- Four power packages stand in a row inside a closed cover. This part lets screws from outside pull them against the wall.
- Datum: the row's middle, on the line through the package holes.
- Packages: tabs 10.2 wide and 2.5 thick, with 3.2 holes at a pitch of 12.5. The flat of each tab reaches 3.2 to one side of the hole line and 3.5 to the other, where a thicker body begins.
- Four M3 screws come through wall, pad and tab, and stand 3.2 beyond the tab.
- Nobody can reach inside to hold anything while the screws are tightened.
- The screws come out at each service.
- Temperatures to 85 °C; no outside load beyond the screws' pull.
- Each product has two rows, so 1,200 are needed yearly.

Loose nuts can't be held inside a closed cover, so one bar carries all four threads. The thicker package bodies beside it keep it from turning with the first screw. Before the cover goes on, the bar is glued to the tabs with its holes in line with theirs and free of glue; otherwise it would drop off whenever the screws are out.

The bar is 6 wide. It lies flat on the tabs and stays 0.5 clear of the thicker bodies. At 3 thick it gives an M3 screw six turns of thread, and the screw's tip ends 0.2 beyond it. It is 45.5 long, which leaves 4 past the centres of the outer holes and keeps it within the packages' ends.

Stainless steel 303 holds a thread through repeated service better than aluminium would, needs no coating, and taps easily. The shape is a plain rectangle, so it is sawn from flat bar. Four holes at a pitch of 12.5 are drilled and tapped in a jig, and tumbling takes off the burrs.

The model, in build123d:

```python
"""Clamp bar."""

from build123d import *

WIDTH = 42
HEIGHT = 58.4
AXIS_Z = WIDTH / 2
MIDDLE = HEIGHT / 2 - AXIS_Z                    # the row's offset in the whole product; BAR_HOLES takes it off again
M3 = 3
SIDE_SCREW_PITCH = 12.5
BAR_L, BAR_W, BAR_T = 45.5, 6, 3
UP = (Align.CENTER, Align.CENTER, Align.MIN)


def row(count, pitch, middle=0):
    return [middle + (k - (count - 1) / 2) * pitch for k in range(count)]


SIDE_SCREWS = row(4, SIDE_SCREW_PITCH, MIDDLE)
BAR_HOLES = [(v - MIDDLE, 0) for v in SIDE_SCREWS]

with BuildPart() as bar:
    Box(BAR_L, BAR_W, BAR_T, align=UP)
    with Locations(*BAR_HOLES):
        Cylinder(M3 / 2, BAR_T, align=UP, mode=Mode.SUBTRACT)

result = bar.part
```
